The turning head of a phone stand hangs on the outer ring of a ball bearing, and this part hands the head's weight to that ring. If someone pushes a phone home hard, 50 N comes on top of the 4 N of head and phone.

Measure from the pan axis and the bearing's top face. The outer ring is 24 mm outside and 18.3 mm inside. Within it a fixed washer 17.4 mm across lies at the same height and must not be touched. The head has three screw bosses 4.4 mm across at a radius of 15.5 mm, at 90, 210 and 330 degrees. They take 2.2 mm screws and end 0.1 mm below the ring's face. Two motor posts, 6 mm across, stand at (±17.5, 8), and the motor's face is 5.2 mm up. Two posts for the camera bracket, 4.7 mm across at this height, stand at (±15.2, -13.6) and rise past the plate. Yearly need: 60,000.

The job is to press on a ring from above and carry 54 N into three screws, 18 N each when the push is central. A flat plate does it, pierced and blanked from 0.8 mm galvanised strip in one stroke.

The bore is 21.6 mm, which overlaps the outer ring by 1.2 mm and leaves 2.1 mm of air round the fixed washer. The body is a ring 27.5 mm across with three lobes, 7 mm wide, that reach the screws. A full disc over the screws would be 38 mm across and run into the motor posts; the lobes pass between them. The lobes at 210 and 330 degrees clear the bracket's posts by only 0.25 mm, so they can't be made wider there. Fillets of 2 mm ease the corners where lobes meet ring.

Each screw stands about 4.1 mm outside the line of contact, so the plate bends with 74 N mm. Across the 2.4 mm hole that is about 150 MPa, below the 200 MPa or so at which such strip yields. A push off centre loads one lobe more and has to be tested.

CAD program (OpenSCAD, mm):

```openscad
// Bearing retainer.

$fn = 96;

CLEAR_D = 2.4;
OUTER_SHOULDER_D = 21.6;
PLATE_T = 0.8;
RETAINER_D = 27.5;
RETAINER_PCR = 15.5;
RETAINER_LOBE_R = 3.5;
RETAINER_SCREWS = [for (a = [90, 210, 330]) RETAINER_PCR * [cos(a), sin(a)]];
FILLET_R = 2;

module outline() {
    // Round the inner corners where the lobes meet the disc
    offset(r = -FILLET_R) offset(delta = FILLET_R)
        union() {
            circle(d = RETAINER_D);
            for (p = RETAINER_SCREWS)
                hull() {
                    circle(r = RETAINER_LOBE_R);
                    translate(p) circle(r = RETAINER_LOBE_R);
                }
        }
}

module plate() {
    linear_extrude(height = PLATE_T)
        difference() {
            outline();
            circle(d = OUTER_SHOULDER_D);
            for (p = RETAINER_SCREWS)
                translate(p) circle(d = CLEAR_D);
        }
}

plate();
```
